- What it does: one stator tooth's winding, 13 turns, in a 4 kW motor. Four in series make a phase.
- Current: 29 A continuous, 80 A peak.
- Seat: an insulating barrel 16.5 mm wide, with round ends on centres 100 mm apart. Its cheeks stand 17.9 mm apart.
- Sideways: the next coil is turned by 30°. At the inner cheek the boundary between them lies 14.0 mm from the tooth's centre line, and a thin separator needs part of the gap.
- It must slide on as a finished coil.
- Both ends leave at the same end of the stack, through slots of 6 x 1.3 mm in a wiring board whose far face is 67.9 mm from the coil's middle. The slots lie 10.9 mm either side of the centre line and 16.5 mm apart in height.
- Potted in resin afterwards. 36,000 a year.

Thirteen turns in a low, narrow room call for flat wire stood on edge: one turn per layer, each with its inner edge near the barrel, so that heat has a short way out. The wire is enamelled copper, 5 x 1 mm, which carries 29 / 5 = 5.8 A/mm².

It is wound over a mandrel with round ends. The bend has a mean radius of 10.9, so the outer edge stretches by 2.5 / 10.9 = 23 %, which soft copper takes. The inner edge bulges there, so the pitch is 1.32 mm: 1 of copper and the rest enamel, bulge and scatter.

The opening in the copper is 16.8 wide, 0.15 from the barrel on each side; the enamel takes half of that and leaves 0.075 clear. The outside is 26.8, or 26.95 with the enamel: 13.5 from the centre line, which leaves room for the separator. First and last turn run straight on to 68.9 mm from the middle, 1 mm through the board, for soldering. Their last 3 mm must be stripped of enamel first, since solder doesn't wet it.

The model, in build123d:

```python
"""Coil. Thirteen turns of flat wire on edge; both ends run out to -x, into the wiring board. The gap between turns is the enamel and the bends' bulge"""

from build123d import *

STACK_L = 100
SHOE_R = 51.5
TOOTH_W = 14
YOKE_R = 71.5
BOBBIN_WALL = 1.1
BOBBIN_PLAY = 0.15
YOKE_PLAY = 0.3
BOBBIN_H = YOKE_R - SHOE_R - YOKE_PLAY
TURNS, WIRE_W, WIRE_T = 13, 5, 1  # flat wire with grade 2 enamel, wound on edge
WIRE_BULGE, ENAMEL, WIRE_SCATTER = 0.14, 0.15, 0.03  # what a turn adds to the wire at the inner edge of its bends: 17.8 in all, between cheeks 17.9 apart
WIRE_PITCH = WIRE_T + WIRE_BULGE + ENAMEL + WIRE_SCATTER
COIL_FLOOR = (BOBBIN_H - (TURNS - 0.5) * WIRE_PITCH - WIRE_T) / 2
COIL_R = TOOTH_W / 2 + 2 * BOBBIN_PLAY + BOBBIN_WALL + WIRE_W / 2
COIL_W = 2 * COIL_R + WIRE_W
END_GAP = 2.5  # the cheeks hold the wiring board so far off the end turns
BOBBIN_L = STACK_L + COIL_W + 2 * END_GAP
WIRING_T = 2
LEAD_PROUD = 1
COIL_END = BOBBIN_L / 2 + WIRING_T + LEAD_PROUD

half, rise = STACK_L / 2, WIRE_PITCH / 2
with BuildPart() as coil:
    for k in range(2 * TURNS):
        way, z = (-1) ** k, COIL_FLOOR + k * rise
        back = COIL_END if k in (0, 2 * TURNS - 1) else half
        with BuildSketch(Plane.XY.offset(z)):
            with Locations((half, -way * COIL_R)):
                Rectangle(half + back, WIRE_W, align=(Align.MAX, Align.CENTER))
        extrude(amount=WIRE_T)
        if k < 2 * TURNS - 1:
            with BuildLine(mode=Mode.PRIVATE) as bend:
                Helix(WIRE_PITCH, rise, COIL_R)
            with BuildPart(mode=Mode.PRIVATE) as end_turn:
                with BuildSketch(Plane.XZ):
                    with Locations((COIL_R, WIRE_T / 2)):
                        Rectangle(WIRE_W, WIRE_T)
                sweep(path=bend.line, is_frenet=True)
            with Locations(Pos(way * half, 0, z) * Rot(0, 0, -way * 90)):
                add(end_turn.part)

result = coil.part
```
